Please design the front half of the left thigh's cover for a child-height walking robot. People see it from close by, so no fixings may show on it.

Measure from the knee axis, which runs along x; y points back, z up.

- The frame inside offers four tabs, each 3.5 mm thick with a 2.4 mm hole along y. Two have their front faces at y = -48 (x = ±19.5, z = 62), two at y = -59 (x = ±19.5, z = 92). A screwdriver reaches them from behind until the rear cover is on.
- Near the top, the frame's curved leg comes forward to y = -73.7 at x = 0, z = 142. It can back up the skin, but a screw there could only come from the front.
- The knee's round cover has a radius of 43.4 mm. In front it runs up into a shield that ends below your cover at z = 40, 44 mm wide there and with its front at y = -53. It is fixed to the thigh's frame, as yours is.
- The hip's cover ends at z = 160 and turns above yours. Its rim is 90 mm wide, with its front at y = -76.
- The rear cover meets yours at y = -27, and the two must not shift against each other.

Expect knocks by hand, indoors. We build 3,000 a year.

No fixing may show, so the screws go in from inside: their heads bear on the frame's tabs and they cut into four posts on the back of the skin. The posts end at y = -48 and -59, on the tabs' front faces. They are cored and gusseted.

PC-ABS takes knocks, and moulding suits a curved 2 mm skin at this volume. The cover draws forward from y = -27, and its sides lean in from there as draft.

All four screws sit low, which leaves the upper skin free to give when pushed. A 1 mm rib at z = 142 ends 0.1 mm before the frame's leg and stops it there. Along the parting the edge has a rebate on its inside for a tongue 1.6 mm long on the rear cover; that keeps the halves flush. The lower edge is flat at z = 40.5, 0.5 mm above the knee's shield and 5.4 mm clear of its round part, and the top ends at z = 159.5.

CAD program (FreeCAD, mm):

```python
"""Left thigh front."""

import math

import FreeCAD as App
import Part
from FreeCAD import Vector

X = Vector(1, 0, 0)
Z = Vector(0, 0, 1)
FRONT = Vector(0, -1, 0)
WALL, SEAM, DRAFT = 2, 0.2, 1.5  # SEAM: each half stands back so far from the parting
POST_R, PILOT_R, PILOT_DEPTH, PILOT_DRAFT, BOSS_DRAFT, END_DRAFT = 2.1, 0.9, 18, 0.55, 0.7, 0.7  # a post is cored down to the skin, as far as its pin may reach
GUSSET = (1, 2, 16)  # four brace each post: thickness, start below its tip, slope in degrees
LAP, LAP_PLAY = 1.6, 0.1  # the back half's tongue reaches so far past the parting into the front half's rebate
ROW_PITCH = 9
FAR = 300  # length of a cutter that passes right through
THIGH_ROWS = [(40.5, -26, 27, -55, -7, 3, -27), (60, -32, 34, -64, -5, (2.6, 3), -27), (82, -37, 39, -72, 4, (2.4, 2.6), -27), (102, -41, 43, -77, 22.2, (2.4, 2.55), -27),
              (128, -44, 46, -78, 23.5, 2.4, -27), (159.5, -45, 45, -77, 23, 2.4, -27)]
GRIP = 3.5
THIGH_MOUNTS = {"front": [Vector(s * 19.5, y, z) for s in (1, -1) for y, z in ((-44.5, 62), (-55.5, 92))],  # screwed from inside
                "back": [Vector(0, -12.55, 56), Vector(0, 19.7, 142)]}
FACING = App.Rotation(X, 90)  # outlines in x and z, heights toward the front


def slope(degrees):
    return math.tan(math.radians(degrees))


def prism(at, width, thickness, length, draft, angle=0):
    """A bar from the middle of its tip toward the front, turned about its axis; it widens by the draft."""
    wires = []
    for h in (0, length):
        u, v = width / 2 + slope(draft) * h, thickness / 2 + slope(draft) * h
        wires.append(Part.makePolygon([Vector(-u, -v, h), Vector(u, -v, h), Vector(u, v, h), Vector(-u, v, h), Vector(-u, -v, h)]))
    place = App.Placement(at, FACING * App.Rotation(Z, angle))
    return Part.makeLoft(wires, True, True).transformed(place.toMatrix())


def peg(at, way, radius, length, draft):
    """A round peg from a point along a direction; it narrows by the draft."""
    return Part.makeCone(radius, radius - slope(draft) * length, length, at, way)


def section(x, y0, y1, z0, z1, below, above, mid, lean):
    """The outline across a body at height x, y sideways and z to the back: four curves, whose halves lean in from the parting by the draft."""
    y, edges = (y0 + y1) / 2, []
    for z, fullness, sides in ((z0, below, (y0, y1)), (z1, above, (y1, y0))):
        k = (8 * 2 ** (-1 / fullness) - 4) / 3
        for side, order in zip(sides, (1, -1)):
            shoulder = side + math.copysign(min(lean * abs(z - mid) * k, abs(y - side) * 0.4), y - side)
            curve = Part.BezierCurve()
            curve.setPoles([Vector(side, mid, x), Vector(shoulder, mid + k * (z - mid), x), Vector(y + k * (shoulder - y), z, x), Vector(y, z, x)][::order])
            edges.append(curve.toShape())
    return Part.Wire(edges)


def even(rows, pitch):
    """Rows at even steps, on curves that pass through the given ones and never overshoot them."""
    steps = [math.hypot(b[0] - a[0], max(abs(v - u) for u, v in zip(a[1:5], b[1:5]))) for a, b in zip(rows, rows[1:])]
    rates = [[(v - u) / h for u, v in zip(a, b)] for a, b, h in zip(rows, rows[1:], steps)]
    slopes = [rates[0], *([2 * p * q / (p + q) if p * q > 0 else 0 for p, q in zip(a, b)] for a, b in zip(rates, rates[1:])), rates[-1]]
    out, count = [], min(max(round(sum(steps) / pitch), 12), 26)
    for i in range(count):
        s, k = i * sum(steps) / (count - 1), 0
        while k < len(steps) - 1 and s > steps[k]:
            s, k = s - steps[k], k + 1
        t, h = s / steps[k], steps[k]
        out.append([(1 + 2 * t) * (1 - t) ** 2 * a + t * (1 - t) ** 2 * h * p + t * t * (3 - 2 * t) * b + t * t * (t - 1) * h * q for a, b, p, q in zip(rows[k], rows[k + 1], slopes[k], slopes[k + 1])])
    return out


def neighbours(rows):
    return [(rows[max(k - 1, 0)], rows[min(k + 1, len(rows) - 1)]) for k in range(len(rows))]


def laid(rows, wall=0):
    """The rows set in by wall; an open end of a room runs on past the skin."""
    rows = [(*r[:5], *(r[5] if isinstance(r[5], tuple) else (r[5], r[5])), r[6]) for r in rows]
    rows = [(r[0], *(r[i] + wall * math.hypot(1, (b[i] - a[i]) / (b[0] - a[0])) * (1 if i % 2 else -1) for i in range(1, 5)), *r[5:]) for r, (a, b) in zip(rows, neighbours(rows))]
    rows[0] = (rows[0][0] - wall / 4, *rows[0][1:])
    rows[-1] = (rows[-1][0] + wall / 4, *rows[-1][1:])
    return even(rows, ROW_PITCH)


def body(rows, wall=0):
    """A smooth solid through rows. Flat ends fall back from the parting by a little draft."""
    rows = laid(rows, wall)
    steep = [min(math.hypot(1, max(abs(b[1] - a[1]), abs(b[2] - a[2])) / (b[0] - a[0])), 4) for a, b in neighbours(rows)]
    solid = Part.makeLoft([section(*r, slope(DRAFT) * s) for r, s in zip(rows, steep)], True, False, False, 8)
    if wall <= 0:
        for row, way in ((rows[0], -1), (rows[-1], 1)):
            solid = solid.cut(flat(row[0], row[-1], way, -0.01))
    return solid


def flat(height, mid, way, level):
    """All beyond a flat end; the face falls back on both sides of the parting."""
    low = level - 100 * slope(END_DRAFT)
    corners = [(-100, low), (0, level), (100, low), (100, level + 60), (-100, level + 60), (-100, low)]
    wire = Part.makePolygon([Vector(-FAR, mid + u, height + way * v) for u, v in corners])
    return Part.Face(wire).extrude(X * (2 * FAR))


def post(tip, pull):
    """A hollow post with its gussets; the cover's skin ends it."""
    t, start, lean = GUSSET
    reach = POST_R + 40 * slope(lean)
    fins = [prism(tip, 2 * reach, t, 45, PILOT_DRAFT, angle).common(peg(tip + pull * start, pull, POST_R - 0.2, 40, -lean)) for angle in (45, 135)]
    stem = peg(tip, pull, POST_R, 90, -BOSS_DRAFT)
    return stem.fuse(fins).cut(peg(tip, pull, PILOT_R, PILOT_DEPTH, PILOT_DRAFT))


mid = THIGH_ROWS[0][6]

# all that lies behind the parting, and the rebate for the back half's tongue
far = Part.makeBox(4 * FAR, FAR, 4 * FAR, Vector(-2 * FAR, mid - SEAM, -2 * FAR))
rebate = body(THIGH_ROWS, (WALL - LAP_PLAY) / 2).common(far.translated(FRONT * (LAP + LAP_PLAY - SEAM)))

back = THIGH_MOUNTS["back"][1]
tip = back.y - 2 * mid + LAP_PLAY
rest = prism(Vector(0, -tip, back.z), 16, 1, 90 - tip, 1)  # its tip ends just before the frame's curved leg, which stops the skin when pushed
bosses = [rest] + [post(at + FRONT * GRIP, FRONT) for at in THIGH_MOUNTS["front"]]

room = body(THIGH_ROWS, WALL)
for boss in bosses:
    room = room.cut(boss)

result = body(THIGH_ROWS).cut(room).cut(far).cut(rebate)
Part.show(result)
```
